- End wall of a machine hood. It closes the side and passes the hood's 30 kg to the frame.
- The hood's skin is one wrapped sheet, 1.9 mm thick: 850 mm deep and 350 high outside, with a 60 mm outer radius along the front top edge and sharp bends elsewhere. At the bottom front it turns in by 12 mm. At the rear it ends 46 mm above the bottom, and the underside is open. The wall joins it wherever the two meet, flush with its edge.
- Two cross channels, 104 high, end against the inner face, 38 and 184.5 mm behind the front. They carry a 2.3 kg monitor and a camera.
- The frame has three M6 threads a side, 24 mm above the hood's lower edge, at 107.5, 437.5 and 767.5 mm from the front. Their places may vary by 0.4 mm.
- The hood is lifted off for service; hands hold it by its lower edges.
- Needed: 200 a year.

A flange folded from the skin could not follow the 60 mm curve without being notched or shrunk. So the end wall is a separate flat sheet, laser-cut to the skin's inner outline and welded in.

The outline lies one sheet thickness inside the skin: 846 x 346 mm, with a 58.1 mm radius at the brow and 1.9 mm where the skin's other bends are. The thickness is also that of the skin, 1.9 mm, so both heat alike in welding.

Six screws share the hood's 300 N, 50 N each, so the sheet needs no reinforcement at the holes. These are 7.5 mm for M6. The extra 0.9 mm lets a welded hood meet a welded frame, and a 10.5 mm button head still covers the hole.

The edges of the outline are broken by 0.3 mm before welding, as people lift the hood by them. The rear lower corner hangs free, 44 mm below the skin's rear edge, and if square it could cut a hand. So it is rounded to a 5 mm radius. The blank is flat and has no handed features, so one part serves left and right. It is powder-coated with the hood.

CAD program (build123d, mm):

```python
"""Hood side."""

from typing import NamedTuple
from build123d import *

UP = (0, 0, 1)
BACK = (0, 1, 0)
CUT = Mode.SUBTRACT
HANGING = (Align.CENTER, Align.CENTER, Align.MAX)
BOTH = (-1, 1)
T2 = 1.9
CLEAR = {2.5: 2.9, 3: 3.4, 4: 4.5, 5: 5.5, 6: 6.6, 8: 9, 10: 11}  # ISO 273 medium
COUNTERBORE = {2.5: 5, 3: 6.5, 4: 8, 5: 9.5, 6: 11}
WELD_PLAY = 0.9  # added to the holes of what is screwed to the welded frame
SHEET_BREAK = 0.3
DRILL_POINT = 0.3
CAB_W, CAB_D = 730, 850
TUBE = 38.1
HOOD_RAIL_Z = 1320
HOOD_RAIL_Y = 25
HOOD_STRIP = (25.4, 7.938)
HOOD_Z = 1315
HOOD_H = 350
HOOD_R = 60
HOOD_INNER = CAB_W / 2 + HOOD_STRIP[1]


def facing(point, way):
    """A place at point whose z looks along way."""
    return Plane(origin=point, z_dir=way).location


def frame(origin, x, z):
    return Plane(origin=origin, x_dir=x, z_dir=z).location


def bore(places, d, depth, start=0, point=False):
    """Holes that run down from each place, flat-bottomed or with a drill's point."""
    with Locations(*[p * Pos(0, 0, -start) for p in places]):
        Cylinder(d / 2, depth, align=HANGING, mode=CUT)
        if point:
            with Locations((0, 0, -depth)):
                Cone(0, d / 2, DRILL_POINT * d, align=HANGING, mode=CUT)


def cone(places, d, start=0):
    """A 90 degree countersink or lead-in, d across at its mouth."""
    with Locations(*[p * Pos(0, 0, -start) for p in places]):
        Cone(0, d / 2, d / 2, align=HANGING, mode=CUT)


def prism(plane, outline, start, end, rounds=(), mode=Mode.ADD):
    """Extrudes a polygon along the plane's normal; rounds: (corner, radius)."""
    with BuildSketch(plane.offset(start)) as section:
        Polygon(*outline, align=None)
        for corner, radius in rounds:
            fillet(section.vertices().sort_by_distance(tuple(corner))[0], radius)
    extrude(section.sketch, end - start, dir=plane.z_dir, mode=mode)


def break_edges(t, size):
    """Chamfers the edges where the faces of a sheet t thick meet its narrow cut faces; size 0 leaves it as cut."""
    if size:
        cut = [f for f in faces() if 2 * f.area < t * sum(e.length for e in f.edges())]
        rims = {e for f in cut for e in f.edges()}
        chamfer([e for f in faces() if f not in cut for e in f.edges() if e in rims], size)


class Screws(NamedTuple):
    """Like screws: their places on the outer face of what they clamp, in a unit's coordinates."""
    head: str
    d: int
    length: float
    grip: float
    sink: float
    places: list
    unit: Location

    def seen_from(self, unit):
        return self._replace(places=[unit.inverse() * self.unit * p for p in self.places], unit=unit)

    def only(self, *numbers):
        return self._replace(places=[self.places[k] for k in numbers])

    @property
    def seats(self):
        return [self.unit * p * Pos(0, 0, -self.sink) for p in self.places]


def screws(head, d, length, grip, way, points, unit=Location(), sink=0):
    return Screws(head, d, length, grip, sink, [facing(p, way) for p in points], unit)


def joined(*fixes):
    """Several rows of one screw as one, in the first row's unit."""
    return fixes[0]._replace(places=[p for f in fixes for p in f.seen_from(fixes[0].unit).places])


def clearance(*fixes, play=0):
    for fix in fixes:
        bore(fix.places, CLEAR[fix.d] + play, fix.grip)
        if fix.sink:
            bore(fix.places, COUNTERBORE[fix.d], fix.sink)
        if fix.head == "flat":
            cone(fix.places, 2.24 * fix.d + 0.1)


HOOD = Pos(0, 0, HOOD_Z)
HOOD_STRIPS = [frame((s * CAB_W / 2, (HOOD_RAIL_Y + CAB_D) / 2, HOOD_RAIL_Z + TUBE / 2), BACK, (s, 0, 0)) for s in BOTH]
HOOD_FIX = joined(*[screws("button", 6, 8, T2, UP, [(x, 0, HOOD_STRIP[1] + T2) for x in (-330, 0, 330)], u) for u in HOOD_STRIPS])
edge = SHEET_BREAK

with BuildPart() as part:
    corners = [(T2, T2), (CAB_D - T2, T2), (CAB_D - T2, HOOD_H - T2), (T2, HOOD_H - T2)]
    prism(Plane.YZ, corners, -T2, 0, [(corners[0], T2), (corners[1], 5), (corners[2], T2), (corners[3], HOOD_R - T2)])  # the second hangs free, where hands lift the hood
    break_edges(T2, edge)
    clearance(HOOD_FIX.only(0, 1, 2).seen_from(HOOD * Pos(-HOOD_INNER, 0, 0)), play=WELD_PLAY)

result = part.part
```
